The fixed foot of a robot's waist. Datum: centre of the sole, X forward, Z up; mm.

- Pedestal: four M16 on a 300 square; 12 mm dowels at (160, −110), (−110, 160).
- Waist reducer: Ø176 face at Z 70, eight M10 from below on Ø140. Overturning 4,500 N·m.
- Cable tube Ø45 through it; flange Ø72 at Z 52, four M4 on Ø60, O-ring. Grease leaves the reducer at radius 44.
- Under the deck, at Z 52: M5 earth screw at (−50, 0); M6 fitting of the grease tube at (−25, 36).
- Connector panel 248 × 168 at X −358, centred at Z 90, six M5; cables run from it to the tube.
- Stop block at X −224, Z 175: M10 at Y ±68, 10 mm dowels at Y ±45; 28 kN sideways.
- Battery box at X −286, Z 175: four M5 on 70 × 130; its lead comes down through a 16 mm hole at Y −66.
- Zeroing pins Ø6 at Y ±190.
- The turret turns above Z 195, its hub within radius 157; a dog sweeps radius 179 to 203 above Z 180.
- 400 yearly.

Drum, deck and cable box in one piece call for a cored casting. Grey iron is cheap, stiff and damps well, and no drive has to move its weight. Sand moulds suit 400 a year.

The reducer sits in a 3 mm deep recess on an 18 mm deck. Its worst bolt sees 4 × 4,500 / (8 × 0.14) = 16 kN. A ring channel, 8 mm wide and 2 deep, collects the grease at any bolt position.

The drum rises to Z 190, 5 mm under the turret. Draft thickens its wall from 8 mm at the rim to about 15 at the deck. The sole is 22 mm thick.

The box is open to the rear through a 216 × 136 mm mouth, and its cored room runs on under the deck, so the cables reach the tube inside the casting. Its roof is only 8 mm thick, so a beam 28 mm deep lies under the stop block, and the M10 threads end blind in it. Two ribbed lugs take the zeroing pins.

CAD program (CadQuery, mm):

```python
"""Base."""

import math
import cadquery as cq


def circle_of(count, pcd, start=0.0, centre=(0, 0)):
    """Evenly spaced points on a pitch circle."""
    angles = [math.radians(start + 360 * k / count) for k in range(count)]
    return [(centre[0] + pcd / 2 * math.cos(a), centre[1] + pcd / 2 * math.sin(a)) for a in angles]


def corners_of(length, width, centre=(0, 0)):
    """The four corners of a rectangle."""
    return [(centre[0] + i * length / 2, centre[1] + j * width / 2) for i, j in ((1, 1), (-1, 1), (-1, -1), (1, -1))]


DRAFT = 1.2
STOCK = 3  # on cast faces that are machined
LEAD = 0.5  # lead-in chamfer
SLIP = 0.04  # added to the dowel slot's width, so that the dowel slides in
RING_DEPTH = 2
PITCH = {3: 0.5, 4: 0.7, 5: 0.8, 6: 1.0, 8: 1.25, 10: 1.5, 12: 1.75, 16: 2.0}
TAP_DRILL = {3: 2.5, 4: 3.3, 5: 4.2, 6: 5.0, 8: 6.8, 10: 8.5, 12: 10.2, 16: 14.0}
CLEAR = {3: 3.4, 4: 4.5, 5: 5.5, 6: 6.6, 8: 9.0, 10: 11.0, 12: 13.5, 16: 18.0}
WAIST_ZERO, WAIST_ZERO_D = [(0, 190), (0, -190)], 6  # up through a lug of the base into the turret
SOLE_W, SOLE_T, BASE_PARTING = 364, 22, 4
BASE_R, BASE_H, BASE_WALL = 179, 190, 8
BASE_BOLTS = corners_of(300, 300)
BASE_DOWELS, BASE_DOWEL_D = [(160, -110), (-110, 160)], 12
BASE_SLOT, BASE_SLOT_ANGLE = 3, 135  # the second dowel stands in a slot that points at the first, so their distance may stray
DECK_UNDER, DECK_TOP = 52, 70
DECK_DRAINS = circle_of(4, 270, 45)
EARTH_AT = (-50, 0)
BOX_W, BOX_END, BOX_TOP = 254, -358, 175
BOX_MOUTH = (216, 136)
BOX_MID = 90
LUG_W, LUG_Y, LUG_LOW, LUG_TOP = 34, 200, 150, 178
PANEL_SCREWS = [*corners_of(232, 152, (0, BOX_MID)), (0, BOX_MID + 76), (0, BOX_MID - 76)]
BATTERY_X = -286
TRAY_SCREWS = corners_of(70, 130)
TRAY_CABLE, TRAY_CABLE_D = (0, -66), 16
STOP_X = -224
STOP_SCREWS, STOP_DOWELS, STOP_DOWEL_D = [(0, 68), (0, -68)], [(0, 45), (0, -45)], 10  # the dowels' holes are reamed through block and base once these are screwed together
STOP_BEAM = 28
CARRIER_D, CARRIER_BOLTS = 176, circle_of(8, 140, 22.5)
TUBE_D = 45
TUBE_SCREWS = circle_of(4, 60, 45)
TUBE_RING_SEAT = 51.6
WAIST_OUTLET_R, OUTLET_CHANNEL = 44, (8, 2)  # a ring channel in the deck meets the carrier's grease way, however that is turned
WAIST_OUTLET = circle_of(1, 2 * WAIST_OUTLET_R, 125)[0]


def on(side, level, point=(0, 0)):
    """A place on a face, with its Z pointing out to that side."""
    a, b = point
    if side == "-X":
        return cq.Location(cq.Plane((level, a, b), (0, 1, 0), (-1, 0, 0)))
    return cq.Location(cq.Plane((a, b, level), (1, 0, 0), (0, 0, 1 if side == "+Z" else -1)))


def moved(points, by):
    return [(a + by[0], b + by[1]) for a, b in points]


def turned(profile, side, level, points):
    """A profile of (radius, height) revolved about the normal of a face, at each of the points."""
    cutter = cq.Workplane("XZ").polyline(profile).close().revolve(360, (0, 0, 0), (0, 1, 0)).val()
    return cq.Workplane().newObject([cutter.moved(on(side, level, p)) for p in points])


def rod(low, high, d):
    """A cylinder about Z, between two levels."""
    return cq.Workplane(origin=(0, 0, low)).circle(d / 2).extrude(high - low)


def block(x, y, z):
    """A box between limits."""
    return cq.Workplane().box(x[1] - x[0], y[1] - y[0], z[1] - z[0], centered=False).translate((x[0], y[0], z[0]))


def oblong(length, width, radius, centre=(0, 0)):
    """A rectangle with rounded corners."""
    return cq.Sketch().push([centre]).rect(length, width).reset().vertices().fillet(radius)


def disc(radius):
    return cq.Sketch().circle(radius)


def tapered(sketch, start, end, draft=DRAFT):
    """A flat shape drawn out along Z from start to end with draft."""
    plane = cq.Plane((0, 0, start), (1, 0, 0), (0, 0, 1 if end > start else -1))
    return cq.Workplane(plane).placeSketch(sketch).extrude(abs(end - start), taper=draft)


def bore(side, level, d, depth):
    """A flat-bottomed bore with a lead-in."""
    r = d / 2
    return turned([(0, -depth), (r, -depth), (r, -LEAD), (r + LEAD, 0), (r + LEAD, 0.2), (0, 0.2)], side, level, [(0, 0)])


def drilled(side, level, points, d, depth):
    """A drilled hole."""
    r = d / 2
    return turned([(0, -depth - 0.36 * r), (r, -depth), (r, 0.2), (0, 0.2)], side, level, points)


def tapped(side, level, points, m, depth):
    """A metric thread; its drill goes three pitches further."""
    r, core = m / 2, TAP_DRILL[m] / 2
    deep = depth + 3 * PITCH[m]
    profile = [(0, -deep - 0.36 * core), (core, -deep), (core, -depth), (r, -depth), (r, 0.2), (0, 0.2)]
    return turned(profile, side, level, points)


# The zeroing lug, on a rib
lug = (
    cq.Workplane(origin=(0, 0, LUG_LOW))
    .placeSketch(oblong(LUG_W, 40, 10, (0, LUG_Y - 20)))
    .extrude(LUG_TOP - LUG_LOW)
    .union(
        cq.Workplane("YZ", origin=(-6, 0, 0))
        .polyline([(171, 80), (176, 80), (LUG_Y - 15, LUG_LOW + 2), (171, LUG_LOW + 2)])
        .close()
        .extrude(12)
    )
    .cut(rod(60, BASE_H, 2 * (BASE_R - BASE_WALL)))
)

skin = (
    tapered(oblong(SOLE_W, SOLE_W, 24), BASE_PARTING, SOLE_T).faces(">Z").edges().fillet(3)
    .union(tapered(disc(BASE_R), BASE_PARTING, BASE_H + STOCK))
    .union(
        tapered(oblong(266, BOX_W, 8, (BOX_END + 127, 0)), BASE_PARTING, BOX_TOP + STOCK)
        .faces(">Z").edges().fillet(7)
    )
    .union(tapered(oblong(SOLE_W, SOLE_W, 24), BASE_PARTING, -STOCK))
    .cut(
        tapered(disc(BASE_R - BASE_WALL - 4), BASE_H + STOCK + 1, DECK_TOP - 3, draft=2)
        .faces("<Z").edges().fillet(8)
    )
    .union(tapered(disc(98), DECK_TOP - 4, DECK_TOP + 3 + STOCK, draft=10))
    .union(lug)
    .union(lug.mirror("XZ"))
)

# Under the deck and through the connector box
room = (
    block((BOX_END + 13, -120), (-116, 116), (BASE_PARTING + BASE_WALL, BOX_TOP - BASE_WALL)).edges().fillet(8)
    .cut(rod(DECK_UNDER + 3, BASE_H, 2 * BASE_R - 4))
    .cut(
        cq.Workplane("XZ", origin=(0, BOX_W / 2, 0))
        .placeSketch(oblong(STOP_BEAM, 2 * STOP_BEAM, 6, (STOP_X, BOX_TOP)))
        .extrude(BOX_W)
    )
    .union(tapered(disc(BASE_R - 13), -10, DECK_UNDER + 3).faces(">Z").edges().fillet(8))
    .cut(rod(DECK_UNDER - STOCK, BASE_H, 156))
    .union(rod(20, DECK_TOP + 12, 36))
    .union(
        cq.Workplane("YZ", origin=(BOX_END - 5, 0, 0))
        .placeSketch(oblong(*BOX_MOUTH, 12, (0, BOX_MID)))
        .extrude(30)
    )
    .union(block((BOX_END - 12, BOX_END), (-130, 130), (0, BOX_TOP + 6)))
)

base = skin.cut(room).cut(drilled("+Z", DECK_TOP - 3, DECK_DRAINS, 8, 18))

# Sole and underside of the deck
slot_width = BASE_DOWEL_D + SLIP
base = (
    base.cut(block((-200, 200), (-200, 200), (-STOCK - 1, 0)))
    .cut(rod(DECK_UNDER - STOCK - 1, DECK_UNDER, 164))
    .cut(rod(DECK_UNDER - 0.2, DECK_UNDER + RING_DEPTH, TUBE_RING_SEAT))  # O-ring seat
    .cut(drilled("-Z", 0, BASE_DOWELS[:1], BASE_DOWEL_D, 15))
    .cut(
        cq.Workplane(origin=(*BASE_DOWELS[1], 0))
        .slot2D(BASE_SLOT + slot_width, slot_width, BASE_SLOT_ANGLE)
        .extrude(15)
    )
    .cut(tapped("-Z", DECK_UNDER, [EARTH_AT], 5, 9))  # earth screw
    .cut(tapped("-Z", DECK_UNDER, TUBE_SCREWS, 4, 8))
    .cut(tapped("-Z", DECK_UNDER, [WAIST_OUTLET], 6, 21))  # grease outlet
)

# Deck and rim
channel_width, channel_depth = OUTLET_CHANNEL
base = (
    base.cut(rod(DECK_TOP + 3, DECK_TOP + 3 + STOCK + 1, 204))  # deck pad
    .cut(bore("+Z", DECK_TOP + 3, CARRIER_D, 3))  # carrier seat
    .cut(bore("+Z", DECK_TOP, TUBE_D, 19))
    .cut(
        cq.Workplane(origin=(0, 0, DECK_TOP - channel_depth))
        .circle(WAIST_OUTLET_R + channel_width / 2)
        .circle(WAIST_OUTLET_R - channel_width / 2)
        .extrude(channel_depth + 0.2)
    )
    .cut(drilled("+Z", DECK_TOP, CARRIER_BOLTS, CLEAR[10], 20))
    .cut(rod(BASE_H, BASE_H + STOCK + 1, 364))  # rim
)

# Top of the box, and the zeroing holes
base = (
    base.cut(block((BOX_END - 12, -177), (-138, 138), (BOX_TOP, BOX_TOP + STOCK + 1)))
    .cut(tapped("+Z", BOX_TOP, moved(TRAY_SCREWS, (BATTERY_X, 0)), 5, 11))
    .cut(tapped("+Z", BOX_TOP, moved(STOP_SCREWS, (STOP_X, 0)), 10, 18))
    .cut(drilled("+Z", BOX_TOP, moved(STOP_DOWELS, (STOP_X, 0)), STOP_DOWEL_D, 18))
    .cut(drilled("+Z", BOX_TOP, moved([TRAY_CABLE], (BATTERY_X, 0)), TRAY_CABLE_D, 11))  # battery lead
    .cut(drilled("+Z", LUG_TOP, WAIST_ZERO, WAIST_ZERO_D, LUG_TOP - LUG_LOW + 2))
)

# Bolt holes and panel screws
base = (
    base.cut(drilled("+Z", SOLE_T, BASE_BOLTS, CLEAR[16], 24))
    .cut(tapped("-X", BOX_END, PANEL_SCREWS, 5, 9))
)

result = base
```
